- Cuts grass on a robotic mower, swings freely on its pivot and gives way to stones.
- One blade for two discs: pivots on radius 85 at 2,700 rpm, cutting a 220 mm circle; and on radius 25 at 4,000 rpm, cutting 100.
- Datum: the pivot's axis. The pivot is a shoulder 5.5 mm across and 0.9 high, between a flat pad and a screw head of Ø8.5.
- The discs may run either way.
- Wet grass, sand, fertiliser. Users replace the blades, so they must be cheap.
- 180,000 a year.

Both circles ask for a tip 25 mm from the pivot, so one blade fits both discs. It is blanked and pierced from 0.6 mm stainless 420, which resists wet grass and hardens to 50 HRC. At 180,000 a year a compound die makes it cheap.

The blade is 35 x 18 mm, with 10 mm behind the pivot. The hole is 5.8 mm and the shoulder leaves 0.3 mm in height, so it swings freely with some dirt in it. At about 2.5 g it pulls with 0.0025 × 283² × 0.093 = 19 N on the large disc. Over the 6.3 mm² beside the hole that is 3 MPa, so thin sheet is enough.

Both long edges are ground at 20°, with the cutting edge on the lower face. When one side is dull, the disc runs the other way.

The part in FreeCAD (millimetres):

```python
"""Blade. About its pivot; both long edges are ground."""

import math
import FreeCAD as App
import Part
from FreeCAD import Vector

BLADE, BLADE_T, BLADE_EYE, BLADE_BEVEL = (35, 18), 0.6, 10, 20


def slope(degrees):
    return math.tan(math.radians(degrees))


def oblong(length, width, r, u=0, v=0):
    """A closed wire around a rectangle centred on (u, v), each corner rounded by r."""
    runs = []
    for a, b, start in ((-1, -1, 180), (1, -1, 270), (1, 1, 0), (-1, 1, 90)):
        centre = Vector(u + a * (length / 2 - r), v + b * (width / 2 - r), 0)
        angles = [math.radians(start + turn) for turn in (0, 45, 90)]
        runs.append([centre + Vector(r * math.cos(t), r * math.sin(t), 0) for t in angles])
    edges = []
    for run, after in zip(runs, [*runs[1:], runs[0]]):
        edges.append(Part.Arc(*run).toShape())
        edges.append(Part.LineSegment(run[-1], after[0]).toShape())
    return Part.Wire(edges)


BLADE_PLAN, BLADE_HOLE = oblong(*BLADE, 0.5, BLADE[0] / 2 - BLADE_EYE), 5.8

run, edge = BLADE_T / slope(BLADE_BEVEL), BLADE[1] / 2
blade = Part.Face(BLADE_PLAN).extrude(Vector(0, 0, BLADE_T))
section = Part.makePolygon([
    Vector(-20, -edge, 0),
    Vector(-20, edge, 0),
    Vector(-20, edge - run, BLADE_T),
    Vector(-20, run - edge, BLADE_T),
    Vector(-20, -edge, 0),
])
blade = blade.common(Part.Face(section).extrude(Vector(50, 0, 0)))
blade = blade.cut(Part.makeCylinder(BLADE_HOLE / 2, BLADE_T + 2, Vector(0, 0, -1)))

result = blade.removeSplitter()
Part.show(result)
```
